A forklift's fork carriage has one of these side plates left and right: 400 a year. Datum is the lower mast roller's axis, x forwards, z up.

- Roller axles with 19.9 mm spigots and 54 mm shoulders are welded on at (0, 0) and (0, 318).
- The fork frame swings on a 25 mm pin at (112, 380), in a pressed bush 28 outside and 20 long, between two lugs 22 apart.
- Two cross members are welded to the inner face: one from x = -55 to 55, z = 54 to 94; one from x = 70 to 90, z = 228 to 298.

Mast parts pass behind x = -60. At full lift the mast's top beam lies over the plate, from z = 368 up and as far forward as x = 60. The swinging frame comes back to x = 135 between z = 14 and 94, and to x = 145 above z = 341.

For each plate, the pin pulls 19 kN forwards and 8 kN down, the lower cross member pushes 19 kN aft, and each roller carries 18 kN.

The plate ties rollers, pin and cross members together in one plane. The lugs' gap of 22 mm sets it at 20 thick, with 1 mm free on each side and the bush supported over its full length. The bush then bears with about 20.6 kN / (25 × 20) = 41 MPa.

The rear edge at x = -55 is flush with the cross member and 5 clear of the mast. The front edge stays at x = 125 where the frame swings back to 135. The top edge at z = 360 stops 8 under the mast's top beam. Above it only a neck remains, 67 wide, round the bush, 15 in front of that beam. The forward pull bends its root with 19 kN × 20 mm: 25 MPa.

It is laser-cut from S355, which needs no tool for this outline. Inner corners are rounded, and the edges ground for hands and paint. The 20 mm holes locate the roller axles with 0.1 mm play, which is closer than a laser holds through 20 mm plate, so they are cut small and reamed before welding. The bush's seat is reamed in line with the opposite plate after welding.

The part in CadQuery (millimetres):

```python
"""Roller plate. The lower roller's axis, the brief's datum, lies at x = -70, z = 62 here."""

import cadquery as cq

EDGE_BREAK = 0.5  # ground on the cut edges of large pieces that a hand meets; small pieces are tumbled
RAISED = 640
STUB_SPIGOT = 20
MAST_X = -70
BUSH_D = 28
FORK_Z = 40 + 2 * RAISED
CARRIAGE_ROLLERS = (FORK_Z + 62, FORK_Z + 380)
CARRIAGE_REAR = -125
PIVOT_X, PIVOT_Z, ROLLER_PLATE_T = 42, FORK_Z + 442, 20


def side_plate(corners, t):
    """An upright plate through corners (x, z, radius)."""
    plate = cq.Workplane("XZ").polyline([c[:2] for c in corners]).close().extrude(t / 2, both=True)
    for x, z, radius in corners:
        plate = plate.edges(cq.selectors.NearestToPointSelector((x, 0, z))).fillet(radius)
    return plate


def pin_hole(d, t, x=0, z=0):
    """A reamed hole through an upright plate, with a lead-in at each end."""
    r = d / 2
    return (
        cq.Workplane("XY", origin=(x, 0, z))
        .polyline([(0, -t / 2), (r + 0.5, -t / 2), (r, 0.5 - t / 2), (r, t / 2 - 0.5), (r + 0.5, t / 2), (0, t / 2)])
        .close()
        .revolve(360, (0, 0), (0, 1))
    )


plate = side_plate([(CARRIAGE_REAR, 25, 15), (20, 25, 20), (55, 100, 20), (55, 380, 30), (72, 412, 20), (72, 475, 25), (5, 475, 20), (5, 422, 10), (CARRIAGE_REAR, 422, 15)], ROLLER_PLATE_T)
plate = plate.faces("<Y or >Y").edges().chamfer(EDGE_BREAK)

bores = (
    cq.Workplane("XZ")
    .pushPoints([(MAST_X, z - FORK_Z) for z in CARRIAGE_ROLLERS])
    .circle(STUB_SPIGOT / 2)
    .extrude(ROLLER_PLATE_T, both=True)
)

result = plate.cut(bores).cut(pin_hole(BUSH_D, ROLLER_PLATE_T, PIVOT_X, PIVOT_Z - FORK_Z))
```
